This guard covers the upper contacts of a three-pole fuse switch. 20,000 a year.

Datum: x from the middle pole, y up from the fuses' middle, z out from the mounting plate.

- Poles: x = −65, 0, 65. Live forks: y = 49 to 69, up to z = 80. No 12 mm finger may reach them.
- 6 mm blades swing in from the front, to y = 75 and down to z = 54. Fuse bodies reach y = 40.5.
- Cooling air passes upward.
- Base: ledge z = 85.5, floor z = 27, 3.5 mm screws at x = ±32.5, y = 76.6 and 99. Phase lips at x = ±(31.5 to 32.7) rise past the ledge up to y = 45.
- Arc chutes: ±19.3 mm about each pole, y = 62 to 84, top z = 99.5. Gas leaves at y = 84 and must not reach the operator. Five loose steel plates in each, z = 82 to 97.5, slide in from the fork side; the guard must hold them in.
- M12 clamp screws: y = 101, tops z = 87, 6 mm hexagon key.
- Terminal cover: screws at x = ±77, y = 120.5, seat z = 91.
- Lock: T-head 6 × 10.1 mm, stem 6 × 3.5 mm, centred at x = 26.5, y = 87.75; slides 6 mm toward +x.

Flame-retardant PA6-GF30 stands the heat near an arc and moulds all the openings in one piece. A 2.5 mm plate lies on the base's ledge. From it a wall drops almost to the floor at y = 42, clear of the swinging fuses and 4.7 mm short of the forks. It is 2.3 mm thick at the plate and thins with the draft to 1.3 mm at its foot.

The blade slots are 7.5 mm wide at the chambers' roofs and narrow with the draft to 6.6 mm at the foot, where a blade has 0.3 mm a side. The wall has eight rows of 4.5 mm louvres, so air passes and the test finger does not. Short ribs stand beside each slot behind the wall.

Over each chute is a chamber with 2 mm walls. It reaches y = 89, 5 mm past the chute, and is open below, so the gas turns back under the plate. But the blade slot also cuts the chamber's front and roof, as far as y = 82.8, and gas can come forward there. The blades reach only y = 75, so the slot must end at y = 77, which closes 5.8 mm of it behind them. Even then the chamber alone does not keep the gas from the operator: the cover that carries the fuses must stop the rest, and a breaking test has to show that it does. The chamber's front wall, with two tabs below it, holds the arc plates in.

Holes of 7.5 mm admit the hexagon key, which measures 6.9 mm over its corners. Wider bores behind them guide the screws' tops. Notches clear the phase lips, two bosses take the terminal cover's screws, and a keyhole lets the lock's head in and holds it after its slide.

The model, in build123d:

```python
"""Upper hood."""

from build123d import *

WALL, THIN, DRAFT, PLAY = 2.5, 2, 0.5, 0.3
PITCH = 65
POLES, PHASE = (-PITCH, 0, PITCH), PITCH / 2
PILOT, CLEAR, BOSS, GRIP = 2.8, 3.9, 7.5, 12  # for 3.5 tapping screws
BLADE_Z = (54, 79)
RIM = 88
LEDGE = 85.5
FLOOR = 27
SEAT = 32
CHANNELS = ((-PHASE + 1, PHASE - 1), (PHASE + 1, 91))
PIER_Y = (70, 111.5)
BASE_LAP = (PHASE - 1, PHASE + 0.2)
LAP_END = 45
COPPER = 3
FORK_Y = (49, 69)
TAIL_T = 5
TAIL_Z = SEAT + COPPER
CLAMP_Y = 101
STEEL = 4
PLATE_Z = TAIL_Z + TAIL_T
CLAMP_M = 12
CLAMP_SCREW = 43
CLAMP_KEY = 6
SCREW_TOP = PLATE_Z + STEEL + CLAMP_SCREW
CHUTE_Y = (62, 82)
CHEEK_X = (17, 19.3)
CHUTE_TOP = 99.5
DUCT_END = 89
ARC_LEVELS = [82 + 3.5 * k for k in range(5)]
HOOD_HALF, HOOD_Y, HOOD_WALL, BLADE_SLOT, SLOT_END = 90.6, (42, 124.5), 2.3, 7.5, 82.5  # IP2X: the test finger of IEC 60529 stops short of the forks
LOUVRE_W, LOUVRE_LEVELS, APRON_Y = 4.5, range(32, 82, 7), (103.5, 118.5)
HOOD_SCREW, TOP_SCREW, LOW_SCREW = (PHASE, 99), (77, 120.5), (PHASE, 76.6)
TOP_SEAT = 91
LOCK_TRAVEL = 6
STEM_X = (23.5, 29.5)
STEM_Y = (86, 89.5)
TEE_Y = (82.7, 92.8)
LOCK_PLAY = 0.6
ADD = Mode.ADD
CUT = Mode.SUBTRACT


def about(half, middle=0):
    return middle - half, middle + half


def patch(xs, ys, mode=ADD):
    """A rectangle in the open sketch."""
    with Locations((sum(xs) / 2, sum(ys) / 2)):
        Rectangle(abs(xs[1] - xs[0]), abs(ys[1] - ys[0]), mode=mode)


def draw_out(sketch, zs, mode=ADD, draft=DRAFT):
    """Extrudes a sketch from one level to another; it narrows on the way by the draft."""
    way = Vector(0, 0, zs[1] - zs[0])
    solids = [Solid.extrude(Pos(Z=zs[0]) * face, way) for face in sketch.faces()]
    if draft:
        solids = [s.draft(s.faces().sort_by(Axis.Z)[1:-1], Plane((0, 0, zs[0]), z_dir=way), draft) for s in solids]
    add(solids, mode=mode)


def block(xs, ys, zs, mode=ADD, r=0, draft=DRAFT):
    with BuildSketch() as plan:
        patch(xs, ys)
        if r:
            fillet(plan.vertices(), r)
    draw_out(plan.sketch, zs, mode, draft)


def rounds(points, d, zs, mode=ADD, draft=DRAFT):
    with BuildSketch() as plan, Locations(points):
        Circle(d / 2)
    draw_out(plan.sketch, zs, mode, draft)


def holes(points, d, zs):
    rounds(points, d, zs, CUT, 0)


def symmetric(plane):
    split(bisect_by=plane)
    mirror(about=plane)


def louvres():
    """Cooling air rises through these, from the lower terminal past the link to the upper one."""
    with BuildPart() as openings:
        with BuildSketch(Plane.XZ.offset(-HOOD_Y[0] - HOOD_WALL)):
            for x, (left, right) in zip(POLES[1:], CHANNELS):
                for z in LOUVRE_LEVELS:
                    patch((left + 4, x - 7), about(LOUVRE_W / 2, z))
                    patch((x + 7, right - 4), about(LOUVRE_W / 2, z))
            mirror(about=Plane.YZ)
        extrude(amount=HOOD_WALL + 1)
    return openings.part


def hood_half():
    """A hood keeps fingers from one row of forks and guides the clamp screws."""
    block(about(HOOD_HALF), HOOD_Y, (LEDGE, RIM))
    block((BASE_LAP[0] - PLAY, BASE_LAP[1] + PLAY), (0, LAP_END + PLAY), (RIM, LEDGE), CUT)  # notch for the phase wall's lip
    for x, (left, right) in zip(POLES[1:], CHANNELS):  # louvred wall, collar round the blade, and ribs astride the phase walls
        block((left + 0.4, right - 0.4), (HOOD_Y[0], HOOD_Y[0] + HOOD_WALL), (LEDGE, FLOOR + PLAY))
        for side in about(BLADE_SLOT / 2 + 0.7, x):
            block(about(1.5, side), (HOOD_Y[0] + 1, FORK_Y[0] - 1.5), (LEDGE, BLADE_Z[0]))
        for rib in (left + 1.3, right - 1.3):
            block(about(0.9, rib), (HOOD_Y[0], PIER_Y[0] - 0.5), (LEDGE, LEDGE - 10))
        rounds([(x, CLAMP_Y)], CLAMP_M + 4.6, (RIM, RIM + WALL), draft=30)
        rounds([(x, CLAMP_Y)], CLAMP_M + 0.7, (LEDGE, SCREW_TOP + 0.8), CUT)
        rounds([(x, CLAMP_Y)], CLAMP_KEY + 1.5, (TOP_SEAT, LEDGE), CUT)
    add(louvres(), mode=CUT)


def blade_slots(mode):
    for x in POLES:
        block(about(BLADE_SLOT / 2, x), (HOOD_Y[0] - 2, SLOT_END + PLAY), (CHUTE_TOP + 3, BLADE_Z[0] - 2), mode)
        block(about(BLADE_SLOT / 2 + 1, x), (HOOD_Y[0] - 2, CHUTE_Y[0] - 3), (RIM, RIM - 1.3), mode, draft=45)


half, front, roof = CHEEK_X[1] + PLAY, CHUTE_Y[0] - PLAY, CHUTE_TOP + PLAY
with BuildPart() as hood:
    block((0, HOOD_HALF - 0.1), APRON_Y, (RIM, RIM + WALL))  # plain band, level with the key holes' rims
    hood_half()
    for left, right in CHANNELS:
        block((left + 1, right - WALL), (APRON_Y[0] + WALL, APRON_Y[1] - WALL), (LEDGE, RIM), CUT)
    for x in POLES[1:]:  # chambers over the chutes turn gas back under the hood, but the blade slots let some out toward the hand
        block(about(half + THIN, x), (front - THIN, DUCT_END + THIN), (RIM, roof + THIN))
        block(about(half, x), (front, DUCT_END), (LEDGE, roof), CUT)
        for side in about(CHEEK_X[0] - 1, x):
            block(about(3, side), (front - THIN, front), (LEDGE, ARC_LEVELS[0] - 1))
    rounds([TOP_SCREW], BOSS, (LEDGE, LEDGE - 8))
    rounds([TOP_SCREW], BOSS, (RIM, TOP_SEAT - 0.05))
    rounds([TOP_SCREW], PILOT, (TOP_SEAT, TOP_SEAT - GRIP), CUT)
    holes([HOOD_SCREW, LOW_SCREW], CLEAR, (LEDGE, RIM))
    blade_slots(CUT)
    symmetric(Plane.YZ)
    with BuildSketch(Plane.XY.offset(LEDGE)):  # the lock's keyhole, between two screws
        for ys, travel in ((TEE_Y, 0), (STEM_Y, LOCK_TRAVEL)):
            patch((STEM_X[0] - LOCK_PLAY, STEM_X[1] + travel + LOCK_PLAY), (ys[0] - LOCK_PLAY - 0.2, ys[1] + LOCK_PLAY))
    extrude(amount=WALL, mode=CUT)

result = hood.part
```
